This is the oil-filled case of an axial piston pump, and it hangs the pump from a machine. Datum: mounting face x = 0, shaft axis y = z = 0, inside at −x, −z up.
- Flange: SAE B, slots 14.3 wide, 146 apart.
- Front: bearing 80 x 21, face at x −7; seal ring, spigot 80, four M4 on 90.
- Pivot pins at x −75: spigots 35, flanges 64 seated at y ±92, three M5 on 47. One pin pushes forward with 16.6 kN.
- Rear cover and gasket meet it at x −142.5: M12 at y ±61, z ±48; dowels 6 at (45, 56) and (−45, −56).
- Spring guide 34 at z −77 seats at x −13, pushing with 6.6 kN.
- Inside: a 94 drum, and a plate 128 wide that tilts 15 degrees.
- G1/2 drain and M14 x 1.5 filler on top; 1 bar.
- Milling vise opens 150.
- 1,500 a year.

The case must hold two pivot bores in line under 16.6 kN and enclose a wide moving plate. Grey iron GJL-300 is stiff, and sand casting round a core makes the closed shape at this volume.

The mould parts on the plane y = 0, with 1.5 degrees of draft. The core is held at both ends, through the bearing bore and the open rear. Walls are about 8 mm, and machined faces carry 2 to 3 mm of stock.

Each pivot boss is 68 mm across. Inside, the room steps back to y = 69 to clear the plate's ends, which leaves 23 mm of bore to support the spigot. The bearing seat is 28 mm deep and ends on a 70 mm shoulder.

A narrow chest holds the spring pocket, with the pad for drain and filler on top. Milled pockets behind the flange give the mounting bolts flat seats. The rear frame is 149.6 mm wide to enter the vise; an oversize casting must be dressed.

The part in CadQuery (millimetres):

```python
"""Housing."""

import math
import cadquery as cq

BOLT_SPAN, SLOT_W, SLOT_MOUTH, SLOT_EASE = 146, 14.3, 82, 5
DRAFT, STOCK = 1.5, 3
LEAN = math.tan(math.radians(DRAFT))
PIVOT_X = -75
JOINT_X = -143
GASKET_T = 0.5
BACK_X = JOINT_X + GASKET_T
AXIS_Z = 111  # half the height of the scoop's tool and of the box that bounds the case
OVER, FAR_BACK, FAR_FRONT = 12, -160, 8  # a half is blended oversize, then trimmed
RIDGE, EAVE = (17, 89), (73, 30)
GABLE = [(-OVER, 89.7), (*RIDGE, 12), (*EAVE, 12), (EAVE[0], -EAVE[1], 14), (52, -56, 14), (-OVER, -84)]
GABLE_FRONT, GABLE_RAKE = (-24, 60, 40), 0.25
FRAME_W, FRAME_H, FRAME_R, FRAME_X, FRAME_PEAK = 74.8, 59, 13, -113, 81  # just under the 150 that the vise opens
FLANGE_R, FLANGE_W, FLANGE_T, FLANK, EAR_R = 60, 86, 12, 30, 10
WAIST = [(-12, 100), (-13, 61, 5), (-38, 60, 8), (-50, 76), (-50, 100)]  # (x, y): the scoop behind an ear
NUT_ROOM, NUT_ROOM_R, NUT_ROOM_X, NUT_ROOM_Y = (25, 46), 8.5, -11, 58  # its flat takes a 1/2 inch washer
BOSS_D, BOSS_Y = 68, 92
CHEST_W, CHEST_X, CHEST_Z = 27, -7, -102
BELLY_W, BELLY_X, BELLY_Z = 43, -80, -101
BLANK_X, BLANK_Z, BLANK_R, BLANK_Y = -33, -80, 19, 35  # the blank boss on each side of the chest
RIVET_AT, RIVET_D, RIVET_DEPTH = (-129, -41), 3, 5
ROOM = [(-OVER, 81.6), (13, 81, 6), (66, 24, 8), (66, -24, 8), (41, -51, 8), (-OVER, -72)]
ROOM_X, WALL = -32, 8
EYE_ROOM_D, EYE_ROOM_Y = 54, 69  # the walls stand back round the tilting plate's ends
TOP_X, TOP_L, TOP_W, TOP_Z, TOP_PORT_Y = -112, 34, 30, -110, 15  # the pad of fill plug and drain
FILL_SEAT, FILL_SINK = 22, 4
DRAIN_THREAD = 20.96
DRAIN_DEPTH = 18
PLUG_THREAD = 14
PLUG_DEPTH = 14
COVER_BOLTS = [(y, z) for y in (-61, 61) for z in (-48, 48)]
DOWELS = [(45, 56), (-45, -56)]
DOWEL_D = 6
DOWEL_DEPTH = 9
BEARING_OD = 80
BEARING_W = 21
BEARING_X = -7
SHOULDER_D = 70
SHOULDER_DEPTH = 40
LEAD_IN = 0.8
RETAINER_PCD = 90
TRUNNION_PCD = 47
SPIGOT_D = 35
SPIGOT_BORE_L = 32
CONTROL_Z = -77
POCKET_D, POCKET_X = 34, -13
COARSE = {4: 0.7, 5: 0.8, 6: 1, 8: 1.25, 10: 1.5, 12: 1.75}
FRONT = cq.Plane.named("YZ")
BACK = cq.Plane(origin=(BACK_X, 0, 0), xDir=(0, 1, 0), normal=(-1, 0, 0))
NEAR = cq.Plane(origin=(PIVOT_X, -BOSS_Y, 0), xDir=(1, 0, 0), normal=(0, -1, 0))
FAR = cq.Plane(origin=(PIVOT_X, BOSS_Y, 0), xDir=(1, 0, 0), normal=(0, 1, 0))
TOP = cq.Plane(origin=(TOP_X, 0, TOP_Z), xDir=(1, 0, 0), normal=(0, 0, -1))


def polar(radius, angle):
    return radius * math.cos(math.radians(angle)), radius * math.sin(math.radians(angle))


def circle(radius, count, start=0):
    return [polar(radius, start + 360 * k / count) for k in range(count)]


def from_behind(places):
    """(y, z) as seen on a face that looks to the rear."""
    return [(y, -z) for y, z in places]


def outline(work, points):
    """A polygon on a workplane; a third number rounds that corner (not the first)."""
    work = work.moveTo(*points[0][:2])
    for before, (u, v, *rounding), after in zip(points, points[1:], points[2:] + points[:1]):
        if not rounding:
            work = work.lineTo(u, v)
            continue
        radius = rounding[0]
        corner = cq.Vector(u, v, 0)
        a = (cq.Vector(before[0], before[1], 0) - corner).normalized()
        b = (cq.Vector(after[0], after[1], 0) - corner).normalized()
        half = a.getAngle(b) / 2
        start = corner + a * (radius / math.tan(half))
        end = corner + b * (radius / math.tan(half))
        mid = corner + (a + b).normalized() * (radius / math.sin(half) - radius)
        work = work.lineTo(start.x, start.y).threePointArc((mid.x, mid.y), (end.x, end.y))
    return work.close()


def trim(body, origin, normal):
    """Keeps what lies on the side of a plane that its normal points to."""
    return body.cut(cq.Workplane(cq.Plane(origin=origin, normal=normal)).rect(1000, 1000).extrude(-500))


def holes(body, face, places, *steps):
    """Stepped holes into a face; a step is (diameter, depth)."""
    for d, depth in steps:
        body = body.cut(cq.Workplane(face).pushPoints(places).circle(d / 2).extrude(-depth))
    return body


def lead_in(body, face, d, width):
    """A 45 degree cone at a bore's mouth."""
    cone = cq.Solid.makeCone(d / 2 + width, d / 2, width, face.origin, face.zDir * -1)
    return body.cut(cq.Workplane(obj=cone))


def tapped(d, depth, pitch=None):
    """The steps of a tapped hole: the thread, and its core hole two pitches deeper."""
    pitch = pitch or COARSE[d]
    return (d, depth), (round(d - pitch, 1), depth + 2 * pitch)


RETAINER_SCREWS = circle(RETAINER_PCD / 2, 4)
TRUNNION_SCREWS = circle(TRUNNION_PCD / 2, 3, 60)
M4 = tapped(4, 12.5)
M5 = tapped(5, 11.5)
M12 = tapped(12, 21)
FILL_AT, DRAIN_AT = (0, TOP_PORT_Y), (0, -TOP_PORT_Y)


def middle(edge):
    return cq.Vertex.makeVertex(*edge.positionAt(0.5).toTuple())


def free_edges(body):
    """Those that don't lie on a face where the oversize half is trimmed."""

    def is_free(edge):
        p = edge.positionAt(0.5)
        return p.y > 0.1 - OVER and FAR_BACK + 0.1 < p.x < FAR_FRONT - 0.1

    return body.edges().filter(is_free)


def join(body, lump, radius):
    """Adds a lump and blends the edges where the two meet."""
    old = cq.Compound.makeCompound(body.edges().vals() + lump.edges().vals())
    return free_edges(body.union(lump)).filter(lambda e: old.distance(middle(e)) > 0.01).fillet(radius)


def drawn_pad(points, width, radius, back=FAR_BACK):
    """A lump with a boxy (x, z) outline that is drawn from the sand along y; the outline is that at its tip."""
    grow = (width + OVER) * LEAN
    x, z = (sum(p[k] for p in points) / 4 for k in (0, 1))
    foot = [
        (v + math.copysign(grow, v - z), u + math.copysign(grow, u - x), *[r + grow for r in rounding])
        for u, v, *rounding in reversed(points)
    ]
    pad = outline(cq.Workplane("ZX", origin=(0, -OVER, 0)), foot).extrude(width + OVER, taper=DRAFT)
    pad = pad.faces(">Y").edges().fillet(radius)
    return trim(pad, (back, 0, 0), (1, 0, 0))


def pivot_cone(r1, r2, y1, y2):
    """A round lump on the pivot's axis."""
    cone = cq.Workplane(obj=cq.Solid.makeCone(r1, r2, y2 - y1))
    return cone.rotate((0, 0, 0), (1, 0, 0), -90).translate((PIVOT_X, y1, 0))


def keel(front, bottom, top=-35):
    return [(2 * FAR_BACK, top), (2 * FAR_BACK, bottom), (front, bottom, 5), (front, top)]


def gable_face(side, inset=0):
    x, y, z = GABLE_FRONT
    return (x - inset, y, side * z), (-1, -LEAN, -side * GABLE_RAKE)


def housing_casting():
    """One half of the outside as cast, oversize at the faces to be machined and at the parting."""
    scoop = outline(cq.Workplane("XY", origin=(0, 0, -AXIS_Z)), WAIST).extrude(2 * AXIS_Z)

    y, z = polar(FLANGE_R, 90 - FLANK)
    ear = z - (FLANGE_W - y) * math.tan(math.radians(FLANK))
    flange = (
        cq.Workplane("YZ", origin=(FAR_FRONT, 0, 0))
        .moveTo(y, z)
        .lineTo(FLANGE_W, ear)
        .lineTo(FLANGE_W, -ear)
        .lineTo(y, -z)
        .threePointArc((-FLANGE_R, 0), (y, z))
        .close()
        .extrude(-53)
        .edges("|X")
        .edges(">Y")
        .fillet(EAR_R)
    )
    flange = trim(flange, (0, -OVER, 0), (0, 1, 0)).cut(scoop)

    corners = [(-OVER, FRAME_PEAK), (FRAME_W, FRAME_H, FRAME_R), (FRAME_W, -FRAME_H, FRAME_R), (-OVER, -FRAME_PEAK)]
    frame = outline(cq.Workplane("YZ", origin=(FAR_BACK, 0, 0)), corners).extrude(-FAR_BACK)
    frame = trim(frame, (FRAME_X, FRAME_W, 0), (-1, -LEAN, 0))
    frame = free_edges(frame.faces(">X")).fillet(5)

    chest = join(
        drawn_pad(keel(CHEST_X, CHEST_Z, -40), CHEST_W, 4),
        drawn_pad(keel(BELLY_X, BELLY_Z), BELLY_W, 4),
        5,
    )

    left, right, low = BLANK_X - BLANK_R, BLANK_X + BLANK_R, BLANK_Z - BLANK_R
    blank = [(left, -30), (left, low, BLANK_R - 0.1), (right, low, BLANK_R - 0.1), (right, -30)]
    left, right, low = TOP_X - TOP_L / 2, TOP_X + TOP_L / 2, TOP_Z - STOCK + 1
    top = [(left, BELLY_Z + WALL), (left, low, 2), (right, low, 2), (right, BELLY_Z + WALL)]
    boss_end = BOSS_Y + STOCK
    boss = pivot_cone(BOSS_D / 2 + (boss_end + OVER) * LEAN, BOSS_D / 2, -OVER, boss_end)

    casting = outline(cq.Workplane("YZ", origin=(FAR_BACK, 0, 0)), GABLE).extrude(FAR_FRONT - FAR_BACK)
    for side in (1, -1):
        casting = trim(casting, *gable_face(side))
    casting = (
        free_edges(casting)
        .filter(lambda e: min(e.startPoint().x, e.endPoint().x) > PIVOT_X and abs(e.positionAt(0.5).z) > 1)
        .fillet(7)
    )
    casting = join(casting.cut(scoop), flange, 6)
    casting = (
        casting.edges()
        .filter(lambda e: scoop.val().distance(middle(e)) < 0.001 and abs(e.tangentAt(0.5).z) < 0.999)
        .fillet(4)
    )
    for lump, blend in (
        (frame, 6),
        (boss, 6),
        (chest, 4),
        (drawn_pad(blank, BLANK_Y, 1.5), 3),
        (drawn_pad(top, TOP_W, 1.5), 2),
    ):
        casting = join(casting, lump, blend)
    return casting


ROOM_FRONT = [
    ((ROOM_X, 0, 0), (-1, -LEAN, 0)),
    gable_face(1, WALL + 1),
    gable_face(-1, WALL + 1),
    ((ROOM_X + 2, 40, 0), (-1, -0.9, 0)),
]


def housing_core():
    """One half of the room inside, with a print at each end."""
    back = FAR_BACK - 15
    core = outline(cq.Workplane("YZ", origin=(back, 0, 0)), ROOM).extrude(-back)
    for wall in ROOM_FRONT:
        core = trim(core, *wall)
    core = free_edges(core).filter(lambda e: min(e.startPoint().x, e.endPoint().x) > PIVOT_X).fillet(4)
    core = core.union(pivot_cone(EYE_ROOM_D / 2 + 3, EYE_ROOM_D / 2, EYE_ROOM_Y - 6, EYE_ROOM_Y))
    core = core.faces(">Y").edges().fillet(3)
    core = core.union(drawn_pad(keel(BELLY_X - WALL, BELLY_Z + WALL - 1, -40), BELLY_W - WALL, 4, back))
    core = core.union(drawn_pad(keel(ROOM_X - 3, CHEST_Z + WALL - 1, -40), CHEST_W - WALL, 4, back))
    core = core.union(drawn_pad(keel(POCKET_X - STOCK, CHEST_Z + WALL - 1, -56), CHEST_W - WALL, 4, back))
    return core.union(cq.Workplane("YZ", origin=(ROOM_X - 10, 0, 0)).circle(SHOULDER_D / 2 - STOCK).extrude(70))


def bolt_slot():
    """One open slot of the flange, with its mouth eased."""
    w, mouth, ease = SLOT_W / 2, SLOT_MOUTH, SLOT_EASE
    k = ease * math.sqrt(0.5)
    return (
        cq.Workplane(FRONT)
        .moveTo(BOLT_SPAN / 2, w)
        .threePointArc((BOLT_SPAN / 2 - w, 0), (BOLT_SPAN / 2, -w))
        .lineTo(mouth, -w)
        .threePointArc((mouth + k, -w - ease + k), (mouth + ease, -w - ease))
        .lineTo(mouth + ease, w + ease)
        .threePointArc((mouth + k, w + ease - k), (mouth, w))
        .close()
        .extrude(-FLANGE_T - 3)
    )


# the machined faces bound one half; the other is its mirror image
bounds = cq.Workplane("XY").box(-BACK_X, BOSS_Y, 2 * AXIS_Z, centered=False).translate((BACK_X, 0, TOP_Z))
housing = housing_casting().intersect(bounds).cut(housing_core()).mirror("XZ", union=True)

housing = holes(housing, FRONT, [(0, 0)], (BEARING_OD, BEARING_W - BEARING_X), (SHOULDER_D, SHOULDER_DEPTH))  # housing seat 6307
housing = lead_in(housing, FRONT, BEARING_OD, LEAD_IN)
housing = holes(housing, FRONT, RETAINER_SCREWS, *M4)
for turn in (0, 180):
    housing = housing.cut(bolt_slot().rotate((0, 0, 0), (1, 0, 0), turn))
housing = holes(housing, BACK, from_behind(COVER_BOLTS), *M12)
housing = holes(housing, BACK, from_behind(DOWELS), (DOWEL_D, DOWEL_DEPTH))
housing = holes(housing, BACK, from_behind([(0, CONTROL_Z)]), (POCKET_D, POCKET_X - BACK_X))
for face in (NEAR, FAR):
    housing = holes(housing, face, [(0, 0)], (SPIGOT_D, SPIGOT_BORE_L))
    housing = lead_in(housing, face, SPIGOT_D, LEAD_IN)
    housing = holes(housing, face, TRUNNION_SCREWS, *M5)
    # the flat seat for the mounting bolt's head is a milled pocket
    housing = housing.cut(
        cq.Workplane(face)
        .center(NUT_ROOM_X - NUT_ROOM[0] / 2 - PIVOT_X, 0)
        .rect(*NUT_ROOM)
        .extrude(NUT_ROOM_Y - BOSS_Y)
        .edges("|Y")
        .fillet(NUT_ROOM_R)
    )
frame_side = cq.Plane(origin=(0, -FRAME_W, 0), xDir=(1, 0, 0), normal=(0, -1, 0))
housing = holes(housing, frame_side, [RIVET_AT], (RIVET_D, RIVET_DEPTH))
housing = holes(housing, TOP, [DRAIN_AT], (DRAIN_THREAD, DRAIN_DEPTH))
housing = holes(housing, TOP, [FILL_AT], (FILL_SEAT, FILL_SINK), (PLUG_THREAD, FILL_SINK + PLUG_DEPTH))

result = housing
```
